We need something between a 250 g battery and the flat deck of a quadcopter so that the strapped battery neither slides nor wears. At 10 g it loads the deck with 25 N.

Datum: middle of the controller stack on the deck's top, y rearward. The deck is 31 to 45 mm wide here. Button heads, 5.7 mm across and 1.65 mm high, stand on it at (±14.8, 30.5) and (±16, 77.2); the battery must not rest on them. A camera mount ends in front at y = −32.6 on the centre line and −25 at x = ±11.

Keep the deck's openings free for the battery lead: a diamond on the centre line from y 19 to 40, 11.4 wide, and pairs at x 4.4 to 11.7, y −24 to −9; x 4.3 to 15, y −7 to 21; x 4 to 9.2, y 41 to 65. It gets wet and muddy. 5000 a year.

Grip and cushioning call for rubber, and a flat shape with many openings suits one stroke of a steel-rule die in self-adhesive sheet. The adhesive back needs no screws under the battery.

The sheet is 2 mm thick, so its face stands 0.35 mm above the 1.65 mm screw heads and the battery rests on rubber. The outline follows the deck's waist. It is notched round the two middle screw heads and stops short of the two at the tail. The front edge follows the rear edge of the camera mount, so the grip starts as far forward as it can. The seven openings repeat those of the deck, so the battery lead passes straight through both.

The part in FreeCAD (millimetres):

```python
"""Battery pad."""

import math

import FreeCAD as App
import Part
from FreeCAD import Vector

PAD_T = 2
WAIST = [(17.2, -1.5, 38), (23, 15.5, 6)]
WINDOW_R = 0.8
DECK_DIAMOND = [(0, 18.7, WINDOW_R), (5.9, 27, 1.5), (0, 41.5, WINDOW_R)]
DECK_WINDOWS = [
    [(4.4, -24.2, WINDOW_R), (12, -19.7, WINDOW_R), (4.4, -7, WINDOW_R)],
    [(11.2, -8.5, WINDOW_R), (10.6, 5, 30), (15.2, 16.8, 1.5), (11, 22, WINDOW_R), (4.3, 11.5, 2), (4.3, 0.5, 2)],
    [(9.2, 38.8, WINDOW_R), (9.2, 66.5, WINDOW_R), (4, 60, 1.5), (4, 48, 2)],
]
PAD_HALF = [(0, -32.6, 2), (9.5, -24.6, 8), (16, -22.5, 5), (21, -16.5, 4), *WAIST, (19.3, 25.3, 2), (11.3, 27.2, 3), (11.3, 33.2, 3),
            (16.3, 35.5, 1.5), (15.8, 42, 20), (15.8, 67, 4), (7, 73.6, 4), (0, 70.6, 3)]


def flipped(corners):
    return [(-x, y, r) for x, y, r in corners]


def about_y(half):
    """The whole outline from the half at x >= 0."""
    return [*half, *flipped([c for c in reversed(half) if c[0]])]


def rounded(corners):
    """A flat shape through corners (x, y, radius)."""
    points = [Vector(x, y, 0) for x, y, _ in corners]
    arcs = []
    for k, (x, y, radius) in enumerate(corners):
        corner = points[k]
        back = (points[k - 1] - corner).normalize()
        ahead = (points[(k + 1) % len(points)] - corner).normalize()
        inward = (back + ahead).normalize()
        half_angle = back.getAngle(ahead) / 2
        setback = radius / math.tan(half_angle)
        arcs.append((
            corner + back * setback,
            corner + inward * (radius / math.sin(half_angle) - radius),
            corner + ahead * setback,
        ))
    edges = []
    for k, (start, middle, end) in enumerate(arcs):
        edges.append(Part.Arc(start, middle, end).toShape())
        edges.append(Part.LineSegment(end, arcs[(k + 1) % len(arcs)][0]).toShape())
    return Part.Face(Part.Wire(edges))


def deck_windows():
    windows = [rounded(about_y(DECK_DIAMOND))]
    for window in DECK_WINDOWS:
        windows += [rounded(window), rounded(flipped(window))]
    return windows


pad = rounded(about_y(PAD_HALF)).extrude(Vector(0, 0, PAD_T))
pad = pad.cut([window.extrude(Vector(0, 0, PAD_T)) for window in deck_windows()])

result = pad
Part.show(result)
```
